In a walking toy this rocker guides the top of the left leg and also lifts the jaw, swinging about 27° at 31 strokes a minute. It turns on a fixed 5 mm post, from a shoulder 12 mm out from the body's mid-plane to the jaw's eye at 16.9 mm, and takes the leg's 3 mm pin 13.5 mm behind the post, where the pin runs outward from 17 mm and the leg's arm beside it reaches 19.8 mm. When the line from post to pin rises 11° rearward, the 2.5 g jaw must rest on the rocker along a slope that starts 10.2 mm ahead of and 2.4 mm below the post, rises rearward at 30° and is open to it between 14 and 17 mm out; if a child holds the jaw shut, nothing may jam, and 100,000 are wanted a year.

Both pins carry the rocker from one side only, so tilting is the main risk. I give each end a long hub: 4.5 mm on the post and 5.1 mm on the leg's pin. The bores have 0.2 mm of play at their mouths and a chamfer for starting by hand.

Between the hubs the bar steps outward. It starts 14.7 mm from the mid-plane, under the jaw's eye, and ends at 20 to 22.3 mm, just outside the leg's arm. The bar is 6 mm wide and 2 to 2.3 mm thick.

A finger points forward from the post's hub, and its upper face lies on the jaw's 30° slope. The jaw only rests there. With its weight about 15 mm out and the finger near 9 mm, the force is 0.025 × 15 / 9 = 0.04 N, so wear is slight. If the jaw is held shut, the finger drops away.

Moulded ABS makes the hubs, step and finger in one shot.

The part in FreeCAD (millimetres):

```python
"""Jaw link. The post's axis is Z, which runs outward from the body's mid-plane; X runs from the post to the leg's pin, and Y up.

The brief's jaw slope is given with the bar raised by ROCKER_ANGLE; here the bar lies level, so the finger is turned back by that angle.
"""

import FreeCAD as App
import Part
from FreeCAD import Vector
from math import cos, radians, sin, tan


def polar(start, length, angle):
    return start[0] + length * cos(radians(angle)), start[1] + length * sin(radians(angle))


DRAFT, LEAST_DRAFT = 1.0, 0.7
PLAY = 0.2  # moulded pivots and end float
LEAD_IN = 0.3
ROCKER = 13.5
ROCKER_ANGLE = 11
POST_D = 5
SHOULDER_D, SHOULDER = 7, 12
LEG_BASE = 17
LEG_ARM_FACE = 19.8
LEG_PIN_D = 3
ROCKER_EYE, ROCKER_W, ROCKER_END, ROCKER_T = 8, 6, 5.7, 2.3
ROCKER_IN, ROCKER_EYE_FACE, ROCKER_OUT = 14.7, 16.7, LEG_ARM_FACE + PLAY
ROCKER_JOG = [(6.4, ROCKER_IN), (8.4, ROCKER_IN), (8.8, ROCKER_OUT), (8.8, ROCKER_OUT + ROCKER_T), (6.9, ROCKER_OUT + ROCKER_T)]
JAW_GAP_ANGLE = 30
JAW_LAND = (-10.2, -2.4)  # lower end of the jaw's slope, from the post, with the bar raised by ROCKER_ANGLE
JAW_FINGER = [polar(JAW_LAND, 7.6, JAW_GAP_ANGLE), polar(JAW_LAND, 0.3, JAW_GAP_ANGLE), (-8.8, -4.2, 0.8), (-1.6, -3.2)]  # of the left rocker; it drops away if the jaw is held shut


def prism(points, along):
    """A closed polygon, extruded along a vector."""
    return Part.Face(Part.makePolygon([*points, points[0]])).extrude(along)


def pin(at, d, z0, z1, taper):
    """A round pin, boss or hole of diameter d at z0; it narrows toward z1."""
    height = abs(z1 - z0)
    return Part.makeCone(d / 2, d / 2 - height * tan(radians(taper)), height, Vector(at[0], at[1], z0), Vector(0, 0, z1 - z0))


def lead_in(at, d, z):
    """The chamfer at a bore's mouth, d across at z."""
    return pin(at, d, z, z + min(d / 3, 0.6), 40)


width = ROCKER_W
top = ROCKER_OUT + ROCKER_T
jog, end = ROCKER_JOG[1][0] - 0.4, ROCKER_END / 2

eye = Part.makeCylinder(ROCKER_EYE / 2, ROCKER_EYE_FACE - ROCKER_IN, Vector(0, 0, ROCKER_IN))
shoulder = pin((0, 0), SHOULDER_D + 0.4, ROCKER_IN, SHOULDER + PLAY, DRAFT)

# The bar's sides lean in by the draft toward its outer face
top_half = width / 2 - (top - ROCKER_IN) * tan(radians(DRAFT))
bar = prism(
    [Vector(0, -width / 2, ROCKER_IN), Vector(0, width / 2, ROCKER_IN), Vector(0, top_half, top), Vector(0, -top_half, top)],
    Vector(ROCKER, 0, 0),
)
inner_bar = bar.common(Part.makeBox(jog, 2 * width, ROCKER_EYE_FACE - ROCKER_IN, Vector(0, -width, ROCKER_IN)))
jog_bar = bar.common(prism([Vector(x, -width, z) for x, z in ROCKER_JOG], Vector(0, 2 * width, 0)))

a = Vector(jog, 0.2 - width / 2, ROCKER_OUT)
b = Vector(ROCKER, -end, ROCKER_OUT)
c = Vector(ROCKER, end, ROCKER_OUT)
d = Vector(jog, width / 2 - 0.2, ROCKER_OUT)
outline = Part.Wire([
    Part.LineSegment(a, b).toShape(),
    Part.Arc(b, Vector(ROCKER + end, 0, ROCKER_OUT), c).toShape(),
    Part.LineSegment(c, d).toShape(),
    Part.LineSegment(d, a).toShape(),
])
outer_bar = Part.Face(outline).extrude(Vector(0, 0, ROCKER_T))
boss = pin((ROCKER, 0), ROCKER_END - 0.1, ROCKER_OUT, LEG_BASE + PLAY, DRAFT)

rocker = eye.multiFuse([shoulder, inner_bar, jog_bar, outer_bar, boss]).removeSplitter()

for bore in (
    pin((0, 0), POST_D + PLAY, SHOULDER, ROCKER_OUT, LEAST_DRAFT),
    lead_in((0, 0), POST_D + PLAY + LEAD_IN, SHOULDER + PLAY),
    pin((ROCKER, 0), LEG_PIN_D + PLAY, LEG_BASE, top, LEAST_DRAFT),
    lead_in((ROCKER, 0), LEG_PIN_D + PLAY + LEAD_IN, LEG_BASE + PLAY),
):
    rocker = rocker.cut(bore)

finger = prism([Vector(p[0], p[1], ROCKER_IN) for p in JAW_FINGER], Vector(0, 0, ROCKER_EYE_FACE - ROCKER_IN))
x, y, radius = JAW_FINGER[2]
corner = Vector(x, y, (ROCKER_IN + ROCKER_EYE_FACE) / 2)
finger = finger.makeFillet(radius, [e for e in finger.Edges if e.CenterOfMass.distanceToPoint(corner) < 0.01])
finger.rotate(Vector(0, 0, 0), Vector(0, 0, 1), -ROCKER_ANGLE)

result = rocker.fuse(finger).removeSplitter()
Part.show(result)
```
